This sliding jaw carries a bolted top jaw in a power chuck and is pulled inward by a wedge. Heights are from the chuck's front face, radii from its axis, chuck open.

- Body slot: 37 mm wide to 16 mm deep, 60 mm to 32 mm, 28 mm to 36 mm; rim at 105 mm radius. Under it a pocket for the hook's web, 22 mm wide, runs out to 71 mm radius and 58 mm deep.
- Plunger, 26 to 58 mm deep, moves back 16 mm. Its T-groove leans 13°, its inner face at 32 mm radius 22 mm deep. Groove 33 x 10 mm, mouth 20 mm; each lip has a 5.2 mm wide flat. The ring behind it moves along; its notches, 34 mm wide from 38 mm radius outward, give the hook's end room to 66.5 mm deep.
- Top jaw: serrations 1.5 mm x 60°, this jaw's tips 3 mm in front of the face. Clamping nut: 14 mm tongue, 20 x 8.5 mm head, shoulders 10 mm below the tips.
- Cover: rear face 7 mm deep, edge at 33.5 mm radius.
- Hook pull 27 kN, 54 kN on uneven stock, centred up to 54 mm deep.
- Grease through an M6 nipple every shift, amid chips.
- 4,800 a year.

The hook decides the material: 20MnCr5, case-hardened to 60 HRC for the wedge faces over a tough core. At 4,800 a year a drop-forging die pays. Milling, broached teeth and grinding follow.

The flanges are 57 mm wide and 15.94 mm thick, which leaves 0.06 mm of play. They are 71 mm long, from 32 to 103 mm radius, to resist tipping.

The hook's wings are 32 mm wide on a 14 mm web. With 22 mm of length engaged, two 5.2 mm flats give about 230 mm², so 54 kN presses at about 235 MPa. Where the web's root fillet ends, 40.5 mm below the face, its section is 14 x 26 mm. The web alone then bends at 54,000 x 13.5 / 1,577 = 460 MPa. Wing roots have 3 mm radii.

The inner end is stepped to 7.2 mm below the face, so it runs under the cover. A 3 mm wall shuts the T-slot towards the wedge. The nipple sits in a recess inside the rim, and plugged drillings lead grease to flanges and wings.

CAD program (build123d, mm):

```python
"""Master jaw.

x runs outward from the jaw's inner end, which is at 32 mm radius with the chuck open.
z runs toward the work from the chuck's front face, so depths are negative.
"""

from math import radians, tan
from build123d import *

PLAY = 0.06  # running play of ways, wedges, plunger and T-nuts
EDGE, LEAD_IN = 0.5, 1  # chamfers
NECK_W = 37
CHANNEL_W = 28
WAY_TOP = -16
WAY_FLOOR = -32
CAVITY_Z = -26
WEDGE_ANGLE = 13
SLOPE = tan(radians(WEDGE_ANGLE))
WEDGE_AT, WEDGE_Z = 32, -22  # where the wedge face meets a master jaw's inner end, chuck open
WING_W, WING_T, WEB_W, SIDE_GAP = 32, 10, 14, 0.5  # the hook's T section
WING_R = 3  # root between wing and web
MARK_AT, MARK_L, MARK_W, MARK_DEEP = 92, 6, 0.7, 0.3  # stroke mark on the neck's side; MARK_AT is from the chuck's axis, chuck open
PITCH, TOOTH_ANGLE, TOOTH_LAND, TOOTH_R = 1.5, 60, 0.25, 0.15
FLANK = tan(radians(TOOTH_ANGLE / 2))
TOOTH_DEEP = (PITCH - TOOTH_LAND) / 2 / FLANK  # to where the flanks would meet
SLOT_W = 14
MASTER_L, MASTER_TOP, FLANGE_W, RIB_Z = 71, 3, 57, -35
RIB_W = CHANNEL_W - 2 * SIDE_GAP
END_W, END_BEVEL = 39, 3  # the flanges' ends fall back with the rim
MITRE = 6  # the jaws meet here when pushed in to take the plunger
STEP_L, STEP_GAP = 6, 0.2  # the inner end runs under the cover
NICK_H, NICK_R = 3.5, 1  # round run-out between the ground neck and flange
TEE_W, TEE_TOP, TEE_FLOOR, TEE_WALL = 21, -7, -16, 3  # the T-slot is shut at its inner end
TEE_END = TEE_WALL + TEE_W / 2
HOOK_Z, WEB_ROOT, WEB_TIP, WEB_R = -66, 32, 22, 8
BAY_Z = CAVITY_Z + SIDE_GAP
BAY_L, BAY_R, BAY_EDGE, HEEL_R = 29, 5, 2.5, 1  # room for the plunger's lips beside the web
RUNOUT_AT = (13.5, BAY_Z - BAY_R)  # round end of the ground wings
NIPPLE_Z, NIPPLE_CBORE, NIPPLE_SEAT = -25.5, 16, 12
NIPPLE_M = 6
NIPPLE_DEEP = 8
GALLERY_D, GALLERY_END, FEED_D, WAY_FEED, WEDGE_FEED = 5, 13, 4.2, 44, 16.5  # grease ways
PORT_D, PORT_GAP, PORT_Z, WING_PORT_GAP = 2.5, 44, -50, 24  # grease outlets on flanges and wings
FLUTE_R, FLUTE_DEEP = 3, 0.4  # closed grooves that spread the grease
FLUTE_TOP, FLUTE_UNDER, FLUTE_END = 7, 34, 64  # their ends on the flanges
PLUG_M = 5
PLUG_DEEP = 5.2
PLUGS = [Pos(WEDGE_FEED, 0, HOOK_Z) * Rot(180, 0, 0),
         *[Pos(WAY_FEED, side * FLANGE_W / 2, NIPPLE_Z) * Rot(-90 * side, 0, 0) for side in (-1, 1)]]
MASTER_TEETH = [STEP_L + PITCH * i for i in range(int((MASTER_L - STEP_L) / PITCH) + 1)]
COVER_T = 7
OUTWARD = (Align.MIN, Align.CENTER, Align.MIN)


def wedge_x(z):
    """How far a wedge face has moved outward at the height z of a master jaw."""
    return (WEDGE_Z - z) * SLOPE


def corners(sketch, *points):
    """The sketch's corners at these points."""
    return [sketch.vertices().sort_by_distance((*p, 0))[0] for p in points]


def serration(places, tips, way):
    """Section of the vee grooves that are cut from the height of the tips, up (1) or down (-1)."""
    half = (PITCH - TOOTH_LAND) / 2
    with BuildSketch(mode=Mode.PRIVATE) as vee:
        Polygon((-way * half, 0), (way * half, 0), (0, way * TOOTH_DEEP), align=None)
        fillet(corners(vee, (0, way * TOOTH_DEEP)), TOOTH_R)
    with BuildSketch(Plane.XZ) as grooves:
        with Locations(*[(x, tips) for x in places]):
            add(vee.sketch)
    return grooves.sketch


def flute(length):
    """A grease groove along x, in a face that looks along z."""
    with BuildPart() as groove:
        with BuildSketch(Plane.XY.offset(FLUTE_R - FLUTE_DEEP)):
            SlotCenterToCenter(length, 2 * FLUTE_R)
            split(bisect_by=Plane.XZ)
        revolve(axis=Axis((0, 0, FLUTE_R - FLUTE_DEEP), (1, 0, 0)))
    return groove.part


def mark():
    """An engraved line along y, in a face that looks along z."""
    with BuildPart() as line:
        with BuildSketch(Plane.XY.reverse()):
            SlotCenterToCenter(MARK_L, MARK_W, rotation=90)
        extrude(amount=MARK_DEEP, taper=45)
    return line.part


def bay_outline(wing):
    """What is cut from each side of a hook to leave the web and a wing of this thickness; y is the jaw's z."""
    tip, heel = HOOK_Z + LEAD_IN, BAY_Z - 2 * BAY_R
    nose, back, past = wing + wedge_x(tip), WEB_ROOT + 2 * WEB_R, 2 * BAY_R
    with BuildSketch(mode=Mode.PRIVATE) as outline:
        Polygon((wing + wedge_x(RUNOUT_AT[1]), RUNOUT_AT[1]), (nose, tip), (nose - past, tip - past), (back, tip - past),
                (back, RIB_Z), (BAY_L, RIB_Z), (BAY_L, BAY_Z), (RUNOUT_AT[0], BAY_Z), align=None)
        with Locations(RUNOUT_AT):
            Circle(BAY_R)
        for corner, radius in (((BAY_L, BAY_Z), BAY_R), ((BAY_L, RIB_Z), BAY_EDGE), ((wing + wedge_x(heel), heel), HEEL_R)):
            fillet(corners(outline, corner), radius)
    return outline.sketch


side, gap, tip = FLANGE_W / 2, PLAY / 2, HOOK_Z + LEAD_IN
with BuildPart() as bay:
    with BuildSketch(Plane.XZ.offset(WEB_W / 2)):
        add(bay_outline(WING_T - gap))
    extrude(amount=side)
    fillet(bay.faces().sort_by(Axis.Y)[-1].edges(), WING_R)
    mirror(about=Plane.XZ)
with BuildPart() as jaw:
    # Flanges and neck
    with BuildSketch(Plane.XY.offset(WAY_FLOOR + gap)):
        Polygon((0, MITRE - side), (MITRE, -side), (MASTER_L - END_BEVEL, -side), (MASTER_L, -END_W / 2),
                (MASTER_L, END_W / 2), (MASTER_L - END_BEVEL, side), (MITRE, side), (0, side - MITRE), align=None)
    extrude(amount=WAY_TOP - WAY_FLOOR - PLAY)
    with Locations((0, 0, WAY_TOP - gap)):
        Box(MASTER_L, NECK_W - PLAY, MASTER_TOP - WAY_TOP + gap, align=OUTWARD)
    with BuildSketch(Plane.YZ):
        with Locations((0, WAY_TOP - gap + NICK_H / 2)), GridLocations(NECK_W - PLAY - 2 * NICK_R + NICK_H, 0, 2, 1):
            RectangleRounded(NICK_H, NICK_H, NICK_R)
    extrude(amount=MASTER_L, mode=Mode.SUBTRACT)
    # Rib and hook
    with Locations((0, 0, HOOK_Z)):
        Box(WEB_TIP, FLANGE_W, BAY_Z - HOOK_Z, align=OUTWARD, mode=Mode.SUBTRACT)
        Box(WEB_TIP, WING_W, BAY_Z - HOOK_Z, align=OUTWARD)
    with BuildSketch(Plane.XZ) as web:
        Polygon((0, BAY_Z), (0, HOOK_Z), (WEB_TIP, HOOK_Z), (WEB_ROOT, RIB_Z), (MASTER_L, RIB_Z), (MASTER_L, BAY_Z), align=None)
        fillet(corners(web, (WEB_ROOT, RIB_Z)), WEB_R)
    extrude(amount=RIB_W / 2, both=True)
    # Wedge faces, each with a lead-in at the hook's end
    with BuildSketch(Plane.XZ):
        Polygon((0, WEDGE_Z + gap / SLOPE), (0, HOOK_Z), (wedge_x(tip) + gap + LEAD_IN, HOOK_Z), (wedge_x(tip) + gap, tip), align=None)
    extrude(amount=side, both=True, mode=Mode.SUBTRACT)
    add(bay.part, mode=Mode.SUBTRACT)
    # Step for the cover, T-slot, teeth and stroke mark
    with Locations((0, 0, -COVER_T - STEP_GAP)):
        Box(STEP_L, NECK_W, MASTER_TOP + COVER_T + STEP_GAP, align=OUTWARD, mode=Mode.SUBTRACT)
    with Locations((0, 0, TEE_TOP)):
        Box(MASTER_L, SLOT_W, MASTER_TOP - TEE_TOP, align=OUTWARD, mode=Mode.SUBTRACT)
    with BuildSketch(Plane.XY.offset(TEE_FLOOR)):
        SlotCenterPoint((MASTER_L, 0), (TEE_END, 0), TEE_W)
    extrude(amount=TEE_TOP - TEE_FLOOR, mode=Mode.SUBTRACT)
    extrude(serration(MASTER_TEETH, MASTER_TOP, -1), NECK_W, both=True, mode=Mode.SUBTRACT)
    with Locations(Pos(MARK_AT - WEDGE_AT, gap - NECK_W / 2, MARK_L / 2) * Rot(90, 0, 0)):
        add(mark(), mode=Mode.SUBTRACT)
    # Nipple seat, gallery and plugged grease ways
    with Locations(Pos(MASTER_L, 0, NIPPLE_Z) * Rot(0, 90, 0)):
        CounterSinkHole(NIPPLE_CBORE / 2, NIPPLE_CBORE / 2 + EDGE, NIPPLE_SEAT, 90)
        Hole(NIPPLE_M / 2, NIPPLE_SEAT + NIPPLE_DEEP)
        Hole(GALLERY_D / 2, MASTER_L - GALLERY_END)
    for plug, deep in zip(PLUGS, (NIPPLE_Z - HOOK_Z, side, side)):
        with Locations(plug):
            CounterBoreHole(FEED_D / 2, PLUG_M / 2, PLUG_DEEP, deep)
    # Outlets and grooves on both faces of the flanges
    with Locations((WAY_FEED, 0, NIPPLE_Z)), GridLocations(0, PORT_GAP, 1, 2):
        Hole(PORT_D / 2)
    for start, z, turn in ((FLUTE_TOP, WAY_TOP - gap, 0), (FLUTE_UNDER, WAY_FLOOR + gap, 180)):
        with Locations(Pos((start + FLUTE_END) / 2, 0, z) * Rot(turn, 0, 0)), GridLocations(0, PORT_GAP, 1, 2):
            add(flute(FLUTE_END - start), mode=Mode.SUBTRACT)
    # A groove across the inner wedge face feeds an outlet through each wing
    with Locations(Pos(wedge_x(PORT_Z) + gap, 0, PORT_Z) * Rot(0, -90, 0)):
        Hole(PORT_D / 2, WEDGE_FEED - wedge_x(PORT_Z))
        with GridLocations(0, WING_PORT_GAP, 1, 2):
            Hole(PORT_D / 2, 2 * WING_T)
        with Locations(Rot(0, -WEDGE_ANGLE, 90)):
            add(flute(WING_PORT_GAP), mode=Mode.SUBTRACT)

result = jaw.part
```
